- Job: keeps one side frame of a gantry cell from racking front to rear.
- Neighbours: two upright steel posts whose facing sides are 2,180 mm apart and 110 mm wide. A floor tie between them has its top at 310 mm above the floor; a runway on top has its underside at 2,384 mm.
- On the post faces, the band from 17 mm on one side of the centre line to 55 mm on the other is free.
- A conveyor with cartons passes through the frame from 1,430 to 2,020 mm behind the front post's face, up to 1,200 mm high.
- Load: an overrunning gantry pushes the frame's top with 3.4 kN, forward or back.
- Dry hall, 5 to 35 °C. Four a year.

The push comes from both directions, so the brace must carry compression as well as tension. I run it low at the front and high at the rear, because the other diagonal would cross the conveyor. At 42 degrees its centre line meets the posts at 380 and 2,343 mm, and its cut end stays 14 mm under the runway.

The force along it is 3.4 / cos 42° = 4.6 kN over a length of 2,933 mm. Square tube 40 x 40 x 4 has 549 mm², so the stress is only 8 MPa; buckling decides. With pinned ends it buckles at about 28 kN. By the same sum, tube of 25 x 25 x 2 would buckle at 3.7 kN, less than the 4.6 kN along it.

It is mild steel like the posts, so it welds to them. Both ends are sawn at 42 degrees and lie flat on the upright faces, which leaves no gap to fill. It needs no holes or gussets.

The part in FreeCAD (millimetres):

```python
"""Brace. Mitred at both ends to the upright faces of the posts.
It lies level here: x runs along its centre line from the front post's face, and in the frame rises to the rear at 42 degrees."""

import math
import FreeCAD as App
import Part
from FreeCAD import Vector

DEPTH = 2300
POST_D = 60
CLEAR = DEPTH - 2 * POST_D
BRACE = 40
BRACE_WALL = 4
BRACE_ANGLE = 42


def rounded_bar(w, h, radius, start, end):
    """A solid bar along x with its long edges rounded."""
    bar = Part.makeBox(end - start, w, h, Vector(start, -w / 2, -h / 2))
    long_edges = [e for e in bar.Edges if abs(e.Vertexes[0].X - e.Vertexes[1].X) > 1e-6]
    return bar.makeFillet(radius, long_edges)


def tube(w, h, wall, start, end):
    """A hollow section along x."""
    outer = rounded_bar(w, h, 1.5 * wall, start, end)
    inner = rounded_bar(w - 2 * wall, h - 2 * wall, 0.5 * wall, start, end)
    return outer.cut(inner)


BRACE_L = CLEAR / math.cos(math.radians(BRACE_ANGLE))

# Side view between the two mitres, taller than the tube
lean = BRACE * math.tan(math.radians(BRACE_ANGLE))
outline = Part.makePolygon([
    Vector(-lean, -BRACE, -BRACE),
    Vector(lean, -BRACE, BRACE),
    Vector(BRACE_L + lean, -BRACE, BRACE),
    Vector(BRACE_L - lean, -BRACE, -BRACE),
    Vector(-lean, -BRACE, -BRACE),
])
between_posts = Part.Face(outline).extrude(Vector(0, 2 * BRACE, 0))

result = tube(BRACE, BRACE, BRACE_WALL, -BRACE, BRACE_L + BRACE).common(between_posts)
Part.show(result)
```
